A stepped book bin on casters needs its left end closed. This part joins the bottom and five cross panels, and children push and lean on its top edge.

Datum: underside of the bottom, at mid-depth; y to the rear, z up. All neighbours butt against the inner face. Their ends have 8 mm holes, 22 deep, for 8 × 30 dowels.

| Neighbour | y | Hole heights z | Top z |
|---|---|---|---|
| Bottom, 15 thick | −96, 0, 96 | 7.5 | 15 |
| Front | −188 | 42, 106 | 127 |
| Low divider | −94 | 42, 138 | 162 |
| Middle divider | 0 | 42, 170 | 197 |
| High divider | 94 | 42, 202 | 232 |
| Back | 188 | 42, 234 | 267 |

- Cross panels are 15 thick, centred on y, and their ends must be covered.
- Caster hoods sweep past at z = −15.
- Load: 250 N down, anywhere on the top edge.
- Edges rounded to 2 mm or more; nothing may show on the outer face.
- Wiped with a damp cloth. 300 a year.

The panel tops climb 35 mm every 94 mm, so a straight sloping top follows them. I make the side 400 mm deep, 140 high in front and 288 at the rear, which puts its top edge about 12 mm above every panel at the centre line. It starts 5 mm below the datum and clears the caster hoods by 10 mm.

It is routed from 15 mm beech multiplex and lacquered. The plies can be rounded directly, with no lipping. All edges get a 3 mm radius from both faces, and the outline's corners 4 mm. The outer panels' faces lie 4.5 mm inside the front and rear edges, so the rounding ends before it reaches a joint.

Thirteen blind holes in the inner face match the neighbours. They are 11 mm deep: the dowel seats firmly, 4 mm of wood stays behind it, and 3 mm is left for glue in the neighbour's hole.

The part in CadQuery (millimetres):

```python
"""Left side, lying on its outer face. x runs to the rear from mid-depth; y runs up from the lower edge, 5 mm below the brief's datum."""

import cadquery as cq

DEPTH = 400
PLY = 15                                # beech multiplex, within 0.5
SIDE_FRONT, SIDE_REAR = 140, 288        # heights of a side
EDGE_R, CORNER_R = 3, 4
POCKET = 79                             # clear, front to back
REVEAL = 5                              # the sides reach this far below the other panels
FRONT, LOW, MIDDLE, HIGH, BACK = ROWS = range(5)
LEFT = 1
PITCH = POCKET + PLY
GRID = 32
DOWEL_HOLE = 8
FACE_DEPTH = 11
FIRST_DOWEL = 42                        # above the underside of the bottom
BOTTOM_DOWELS = (-3 * GRID, 0, 3 * GRID)        # along each end of the bottom


def row_y(row):
    return (row - MIDDLE) * PITCH


def row_dowels(row):
    """Heights of a cross panel's two dowels above the underside of the bottom."""
    return FIRST_DOWEL, FIRST_DOWEL + (2 + row) * GRID


SIDE_DOWELS = [(row_y(row), z) for row in ROWS for z in row_dowels(row)] + [(y, PLY / 2) for y in BOTTOM_DOWELS]


def side_outline(hand):
    """Corners of a side seen on its inner face; hand is 1 for the left side, -1 for its mirror image."""
    rear = hand * DEPTH / 2
    return [(-rear, 0), (rear, 0), (rear, SIDE_REAR), (-rear, SIDE_FRONT)][::hand]


def side_holes(hand):
    return [(hand * y, REVEAL + z) for y, z in SIDE_DOWELS]


hand = LEFT

side = (
    cq.Workplane("XY")
    .polyline(side_outline(hand))
    .close()
    .extrude(PLY)
    .edges("|Z")
    .fillet(CORNER_R)
    .faces("<Z or >Z")
    .edges()
    .fillet(EDGE_R)
    .copyWorkplane(cq.Workplane("XY", origin=(0, 0, PLY)))
    .pushPoints(side_holes(hand))
    .hole(DOWEL_HOLE, FACE_DEPTH)
)

result = side
```
